We need 4,000 end covers a year for the hub-motor wheels of a cleaning robot, two to a wheel, and would like one part for both ends. The cover closes a rim of 152 mm outside and 136 mm bore, with six M3 threads on a 144 mm circle, and carries a 17 × 35 × 10 bearing that starts 1 mm inside the rim's face. At the inner end a 17 × 28 × 5 lip seal sits outside the bearing, and a brake disc must be driven with 8 N m; its bore is 44.2 mm with two flats 41.1 apart, 3.3 to 8.1 mm inside the rim's face. At the outer end an encoder ring of 44.05 mm bore is glued on, and there is no seal: the wheel's cap, glued on outside, closes the seal's bore with a spigot that enters it by 4 mm. The wheel carries 312 N, five times that in a bump, and no screw or seal may stand out beyond the cover's face.

Motor gap and encoder both depend on the bearing running true to the rim. So the cover is turned from 6061, with the register that enters the rim and the bearing seat cut in one chucking.

The flange is 4 mm thick and fills the rim's full 152 mm. Six countersunk M3 screws lie flush in it. Inside the register the wall is 6 mm, and a 44 mm boss reaches 15 mm deep round the bearing. The bearing's seat is N7, because its outer ring turns under the load. The 28 mm bore in front of it takes the lip seal and is the bearing's shoulder.

Two flats, 41 mm apart, are milled on the boss to drive the brake disc. They leave 3 mm of wall round the bearing. The round part between them still centres the encoder ring, so the same cover serves at both ends and only one part is stocked.

The part in CadQuery (millimetres):

```python
"""Wheel cover. z runs into the wheel from the cover's outer face; the rim's face is at z = 4."""

import cadquery as cq

RIM_D = 152
RIM_BORE = 136
COVER_PCD = 144
BOSS_FLATS = 41
SIDES = (-1, 1)

COVER_OUTSIDE = [(RIM_D / 2, 0), (RIM_D / 2, 4), (RIM_BORE / 2 - 0.02, 4), (RIM_BORE / 2 - 0.02, 5.5), (RIM_BORE / 2 - 0.52, 6), (22, 6), (22, 14.5), (21.5, 15)]
COVER_INSIDE = [(18, 15), (17.492, 14.5), (17.492, 5), (14, 5), (14, 0)]  # seats for a bearing 6003 (N7) and a 17 x 28 lip seal
BOSS_FLATS_Z = 7


def make_wheel_cover():
    cover = (
        cq.Workplane("XZ")
        .polyline(COVER_OUTSIDE + COVER_INSIDE)
        .close()
        .revolve(360, (0, 0), (0, 1))
    )
    flats = (
        cq.Workplane("XY", origin=(0, 0, BOSS_FLATS_Z))
        .pushPoints([(s * (BOSS_FLATS / 2 + 5), 0) for s in SIDES])
        .rect(10, 40)
        .extrude(13)
    )
    return (
        cover.cut(flats)
        .faces("<Z")
        .workplane(origin=(0, 0, 0))
        .polarArray(COVER_PCD / 2, 0, 360, 6)
        .cskHole(3.4, 6.8, 90)
    )


result = make_wheel_cover()
```
